Three live switch blades are moved together by a 10 mm glass-fibre rod, which earthed steel links push. At each end of the rod, this part joins it to the outer blade and insulates the two. Datum: the rod's axis and the blade's middle plane.

- The blade is 3 mm thick, and its edge runs 16 mm from the axis.
- A live steel lug lies on each face of the blade, added from its own side. It has a 20 mm bore with a collar that ends 5.5 mm from the middle plane.
- The rod ends 5 mm outboard and must not slide out.
- The nearest link's face is 38.8 mm inboard. The part keeps the link from wandering toward the blade.
- It must not turn in the lugs.
- Live and earthed metal at 400 V: 8 mm apart in air, 10 mm along surfaces.
- Load from the rod if a blade is welded: 2.0 kN, from 250 N on the hand lever.
- The same part fits left and right; 8,000 a year.

The part is an insulating bush, a spacer and an end stop in one, compression-moulded in BMC.

A flange, 27 mm across and 3 mm thick, fills the space between the lugs, which shut it in when they are fitted. A tongue on the flange ends 0.2 mm from the blade's edge, so the part cannot turn. Seats of 19.8 mm on both sides fit the lugs' bores.

About 4.7 mm of BMC lies between lugs and rod. There the rod bears with 2,000 N / (10 x 10.5 mm) = 19 MPa on average.

Inboard, a stem with four fins reaches 38.6 mm, which leaves the link 0.2 mm of play and keeps it 33 mm from the live collar. The bore starts at 10.2 mm and widens to 11.1 mm at the stem's mouth. This releases the core and lets the rod flex a little before it touches the thin stem.

Outboard, a 12 mm dome closes the bore and holds the rod in. The shape is symmetrical about the tongue, so it fits either end.

The model, in build123d:

```python
"""End spindle."""

from math import radians, tan
from build123d import *

PITCH = 85
BORE_DRAFT = 0.6
BLADE_T = 3
BLADE_W = 20
LUG_T = 1.5
LUG_BORE = 20
LUG_COLLAR = 2.5
FLANGE_D, STEM_D, FIN_W, CAP_H, CAP_R, CAP_TIP = 27, 14, 4, 12, 13, 2
BAR_AT = Vector(26, 32)  # from the hinge, across and along the blade
BAR_D = 10
PLAY = 0.2
INNER_T = 3
LINK_T = 2
LINK_STACK = INNER_T + 2 * (PLAY + LINK_T)
SPINDLE_L = (PITCH - LINK_STACK) / 2 - PLAY


def lean(length):
    return length * tan(radians(BORE_DRAFT))


UP = (Align.CENTER, Align.CENTER, Align.MIN)
SEAT_R, SEAT_L = (LUG_BORE - PLAY) / 2, BLADE_T / 2 + LUG_T + LUG_COLLAR


def spindle_flange():
    """Between the lugs, its tongue stands on the blade's edge and keeps the spindle from turning."""
    with BuildSketch() as flange:
        Circle(FLANGE_D / 2)
        Rectangle(BAR_AT.X - BLADE_W / 2 - PLAY, LUG_BORE, align=(Align.MAX, Align.CENTER))
    return flange.sketch


def half_spindle():
    """Flange, seat for a lug, and a finned stem."""
    with BuildPart() as half:
        extrude(spindle_flange(), BLADE_T / 2)
        Cone(SEAT_R, SEAT_R - lean(SEAT_L), SEAT_L, align=UP)
        Cone(STEM_D / 2 + lean(SPINDLE_L), STEM_D / 2, SPINDLE_L, align=UP)
        for turn in (0, 90):
            with BuildSketch(Plane.XY.offset(SEAT_L)):
                Rectangle(2 * SEAT_R - 1, FIN_W + 1, rotation=turn)
            with BuildSketch(Plane.XY.offset(SPINDLE_L)):
                Rectangle(STEM_D + 0.5, FIN_W, rotation=turn)
            loft()
    return half.part


def spindle_core(floor):
    """The bore fits the rod under the lugs and widens to the stem's mouth, so that the rod can flex a little before it bends the stem."""
    depth, radius = SPINDLE_L - floor, (BAR_D + PLAY) / 2
    with BuildPart() as core:
        with Locations((0, 0, floor)):
            Cone(radius, radius + lean(depth), depth, align=UP)
    return core.part


with BuildPart() as spindle:
    add(half_spindle())
    extrude(spindle_flange(), -BLADE_T / 2)
    with BuildSketch(Plane.XZ):
        with BuildLine():
            tip, rim = (CAP_TIP / 2, -SEAT_L - CAP_H), (SEAT_R - lean(SEAT_L), -SEAT_L)
            Polyline(tip, (0, tip[1]), (0, 0), (SEAT_R, 0), rim)
            RadiusArc(rim, tip, CAP_R)
        make_face()
    revolve()
    add(spindle_core(-SEAT_L), mode=Mode.SUBTRACT)

result = spindle.part
```
